Datum: the axis about which a robot's head turns; x forward.

- The plate carries the head's bearing and motor, and closes the 118 mm round opening in the head's underside, which turns round it.
- Below: a neck that ends at x = -10, with M4 screws at (-45, ±27) and (-31, ±32).
- Above: four 12 mm posts with M5 threads on a 31 mm radius, at 45 degrees to x. Their screws come from below and must lie flush.
- A servo, 34 x 20 mm, centred at x = 35.6, with M3 screws at y = ±14. It must slide 3 mm back and 1 mm forward to tension a belt.
- Cables rise at x = -45 to -22.
- Load: a 1 kg head, and a 50 N push about 55 mm above the plate.
- 100 a year.

Everything mounts on two parallel faces, so a flat disc is enough. It is 116 mm across, which leaves 1 mm to the turning head and still holds the servo's far corners, about 54 mm out.

Beyond the neck the plate hangs free. A 50 N push there makes about 2.9 N m. At the neck's edge the disc is 114 mm wide, and 5 mm of thickness gives 475 mm³, or 6 MPa. The thickness also takes the sunk heads of the M5 screws.

The servo's holes are slots, 3.6 mm wide and 7.6 mm long. They let it slide back to slip the belt on, then forward to tension it. The cables get a slot 18 mm wide, from x = -50 to -18, that stays clear of all the screws. Sharp edges would chafe the cables as the head turns, so they are chamfered by 0.5 mm all round, on both faces.

The outline and slots are laser-cut in 6061 aluminium. The screw holes are drilled and countersunk in a jig, and the cable slot's edges are chamfered with a 90-degree cutter.

The model, in OpenSCAD:

```openscad
// Neck plate. It closes the head's underside, and carries servo and bearing housing.

$fn = 96;

EAR = 4;
NECK_X = -100;
NECK_SCREWS = [[-2, 27], [12, 32]];
PAN_X = -57;
TABLE_R = 58;
TABLE_T = 5;
TABLE_SLOT = [-50, -18, 18];  // start, end, width
PAN_POST_R = 31;
SLOT_BREAK = 0.5;  // on the cable slot's edges, which would chafe the cables
BELT_SPAN = 43.1;
SERVO_SIZE = [34, 20, 26];
SERVO_OFFSET = 7.5;
SERVO_SLIDE = [-3, 1];  // in its slots, to fit and tension the belt
SERVO_SLOT = 3.6;
CLEAR_M4 = 4.5;
CLEAR_M5 = 5.5;
SUNK = 2.24;  // ISO 10642 head, times d
SIDES = [1, -1];
eps = 0.01;

PAN_POSTS = [for (a = [45, 135, 225, 315]) PAN_POST_R * [cos(a), sin(a)]];
TABLE_SCREWS = [for (p = NECK_SCREWS, side = SIDES) [p.x + NECK_X - PAN_X, side * p.y]];
SERVO_SCREWS = [for (side = SIDES) [BELT_SPAN - SERVO_OFFSET, side * (SERVO_SIZE.y / 2 + EAR)]];

module hole(d) {
    translate([0, 0, -eps])
        cylinder(h = TABLE_T + 2 * eps, d = d);
}

// Clearance hole for a countersunk screw, with its head at the underside.
module sunk(m, clear) {
    head_r = SUNK * m / 2;
    hole(clear);
    translate([0, 0, -eps])
        cylinder(h = head_r + eps, r1 = head_r + eps, r2 = 0);
}

module slot(start, end, width, y = 0) {
    hull()
        for (x = [start + width / 2, end - width / 2])
            translate([x, y, 0])
                hole(width);
}

// Chamfer along a slot's edge at the underside.
module slot_break(start, end, width) {
    hull()
        for (x = [start + width / 2, end - width / 2])
            translate([x, 0, -eps])
                cylinder(h = SLOT_BREAK + 2 * eps,
                         r1 = width / 2 + SLOT_BREAK + eps,
                         r2 = width / 2 - eps);
}

module cable_slot() {
    slot(TABLE_SLOT[0], TABLE_SLOT[1], TABLE_SLOT[2]);
    slot_break(TABLE_SLOT[0], TABLE_SLOT[1], TABLE_SLOT[2]);
    translate([0, 0, TABLE_T])
        mirror([0, 0, 1])
            slot_break(TABLE_SLOT[0], TABLE_SLOT[1], TABLE_SLOT[2]);
}

difference() {
    cylinder(h = TABLE_T, r = TABLE_R, $fn = 360);
    cable_slot();
    for (p = PAN_POSTS)
        translate(p)
            sunk(5, CLEAR_M5);
    for (p = TABLE_SCREWS)
        translate(p)
            hole(CLEAR_M4);
    for (p = SERVO_SCREWS)
        slot(p.x + SERVO_SLIDE[0] - SERVO_SLOT / 2,
             p.x + SERVO_SLIDE[1] + SERVO_SLOT / 2,
             SERVO_SLOT, p.y);
}
```
